- One of two opposed pieces that stop an electric cylinder's nut from turning, while it travels 300 mm at up to 890 mm/s.
- Torque on the pair: 163 N·m at peak, 71 N·m continuous, both at up to 76 mm/s. Above that speed: 32 N·m at peak, 12 N·m continuous.
- Moving side: pocket 25.92 wide x 47.92 long, corners R3.46, flat floor 35 mm from the cylinder's axis (datum). A 2 mm grease hole opens in the middle of the floor. The part around it is 84 mm in diameter.
- Fixed side: anodised aluminium bore of 85.5, with two grooves along the travel, 8.4 wide, centred 9 mm either side of the pocket's middle, bottoms 47.2 mm from the axis.
- Greased; -20 to +50 °C outside.
- 4,000 a year.

Acetal slides on greased, anodised aluminium with little wear, and can be milled from bar in one piece.

Two ribs, 8 wide, fill the grooves with 0.4 mm of side play. Their tops stand 46.8 mm from the axis, 0.4 short of the groove floor. For either direction of torque, one flank of each rib bears. That is about 360 mm² a slider, so the peak of 163 N·m gives 163,000 / (2 × 44 × 360) = 5 MPa.

The block is 26 x 48, 0.08 over the pocket, and presses in. Its width equals the distance across the ribs; anything wider would strike the bore beside the grooves. The base is 7 high, level at its middle with the part around it.

Grease comes up through a 3 mm hole and spreads to the flanks along a 3 mm slot cut across both ribs. The top and bottom edges have 0.5 mm chamfers.

The model, in CadQuery:

```python
"""Slider. The greased ribs of the two sliders bear on 720 mm2: 2.2 MPa at the rated torque, 5 at the peak.

z = 0 is the pocket's floor, 35 mm from the cylinder's axis; z points away from the axis, y along the travel.
"""

import cadquery as cq

LEAD_IN = 0.5
TRACK_PITCH = 18
SLIDER_L = 48
SLIDER_R = 3.5
SLIDER_BASE, SLIDER_H, RIB_W = 7, 11.8, 8
SLIDER_W = TRACK_PITCH + RIB_W
GREASE_SLOT = 3

ribs = (
    cq.Workplane("XY")
    .workplane(offset=SLIDER_BASE)
    .rarray(TRACK_PITCH, 1, 2, 1)
    .rect(RIB_W, SLIDER_L)
    .extrude(SLIDER_H - SLIDER_BASE)
    .edges("|Z")
    .fillet(SLIDER_R)
)
grease_slot = (
    cq.Workplane("XY")
    .workplane(offset=SLIDER_BASE)
    .rect(2 * SLIDER_W, GREASE_SLOT)
    .extrude(SLIDER_H - SLIDER_BASE)
)
grease_hole = cq.Workplane("XY").circle(GREASE_SLOT / 2).extrude(SLIDER_BASE)

slider = (
    cq.Workplane("XY")
    .rect(SLIDER_W, SLIDER_L)
    .extrude(SLIDER_BASE)
    .edges("|Z")
    .fillet(SLIDER_R)
    .union(ribs)
    .faces("<Z or >Z")
    .edges()
    .chamfer(LEAD_IN)
    .cut(grease_slot)
    .cut(grease_hole)
)

result = slider
```
